- Job: the upper surface of one panel of a drone's inverted-V tail. Each aircraft has a port and a starboard panel, so 80 skins a year.
- Section, the same along the whole panel: symmetric, 190 mm chord, 17 thick.
- Measured from the apex along the panel, the end pieces meet it at 30 and 570 mm.
- Measured from the leading edge, the flap's hinge line lies at 135 mm; the flap needs 1.8 mm ahead of it.
- Support: rigid foam (70 MPa) with a closed top, 2.2 mm or more over 12.5 mm pockets, and 1.8 mm over one 27 mm room near the apex.
- Full sun heats it to 80 °C after bonding at 20 °C, while a carbon tube holds its length.

Because the panel has no taper, one skin can serve both sides: it is slid across, not mirrored. That means one forming tool for all 80. It is vacuum-formed ASA, 0.8 mm thick, 539.7 mm long, and stops 0.15 mm short of each end piece.

It runs from the nose to 133.2 mm behind it, just ahead of the flap, and has no openings.

Heating by 60 K strains it by up to 0.54 %. The worst place is the 27 mm room with 1.8 mm of foam above it, where the bonded strip buckles at about 1.2 %. Everywhere else the support is stiffer, so a thicker skin would only add mass far behind the wing.

The part in CadQuery (millimetres):

```python
"""Tail upper skin."""

import math
import cadquery as cq

BOND = 0.1
WEDGE = 68
EDGE_THICK = 1.8
SKIN, BUTT = 0.8, 0.15  # wall, and what a skin stops short of its neighbour
FLAP_CHORD = 55
HINGE_GAP = 1.8
TAIL_CHORD = 190
TAIL_THICK = 17
TAIL_WEDGE = 13.6
TAIL_SKIN_U = (30, 570)


def tan(degrees):
    return math.tan(math.radians(degrees))


TAIL_SKIN_X = (TAIL_SKIN_U[0] + BUTT, TAIL_SKIN_U[1] - BUTT)
TAIL_HINGE_Y = TAIL_CHORD - FLAP_CHORD
FLAP_SLOPE = math.degrees(math.atan2(TAIL_WEDGE - EDGE_THICK, 2 * WEDGE))


def tail_line():
    """The upper half of a symmetric section, parallel from 36 to 94 mm behind its nose."""
    half, start = TAIL_THICK / 2, TAIL_CHORD - WEDGE
    return [(0, 0), (0, 0.6 * half), (14, half), (36, half), (56, half), (76, half), (94, half), (103, half),
            (start - 9, TAIL_WEDGE / 2 + 9 * tan(FLAP_SLOPE)), (start, TAIL_WEDGE / 2), (TAIL_CHORD, EDGE_THICK / 2)]


def inward(line, depth):
    """The control points moved square to the surface, toward the inside of the section."""
    normals = [cq.Vector(b[1] - a[1], a[0] - b[0], 0).normalized() for a, b in zip(line, line[1:])]
    moves = [(p + q) * (1 / (1 + p.dot(q))) for p, q in zip([normals[0], *normals], [*normals, normals[-1]])]
    return [(y + depth * m.x, z + depth * m.y) for (y, z), m in zip(line, moves)]


def less_glue(curve):
    """The control points of a Bezier curve less the glue line at its start."""
    t = BOND / (3 * math.dist(curve[0], curve[1]))
    points, rest = curve, []
    while points:
        rest = [points[-1], *rest]
        points = [(a[0] + t * (b[0] - a[0]), a[1] + t * (b[1] - a[1])) for a, b in zip(points, points[1:])]
    return rest


def skin_line(line, inset, end):
    """The control points of a surface less the glue line at its nose; end shortens its straight."""
    line = inward(line, inset)
    (y0, z0), (y1, z1) = line[-2:]
    line[-1] = (end, z0 + (z1 - z0) * (end - y0) / (y1 - y0))
    return less_glue(line[:4]) + line[4:]


TAIL_LINE = tail_line()
outer = skin_line(TAIL_LINE, 0, TAIL_HINGE_Y - HINGE_GAP)
inner = skin_line(TAIL_LINE, SKIN, TAIL_HINGE_Y - HINGE_GAP)

result = (
    cq.Workplane("YZ", origin=(TAIL_SKIN_X[0], 0, 0))
    .bezier(outer[:4])
    .lineTo(*outer[6])
    .bezier(outer[6:10])
    .lineTo(*outer[10])
    .lineTo(*inner[10])
    .lineTo(*inner[9])
    .bezier(inner[9:5:-1])
    .lineTo(*inner[3])
    .bezier(inner[3::-1])
    .close()
    .extrude(TAIL_SKIN_X[1] - TAIL_SKIN_X[0])
)
```
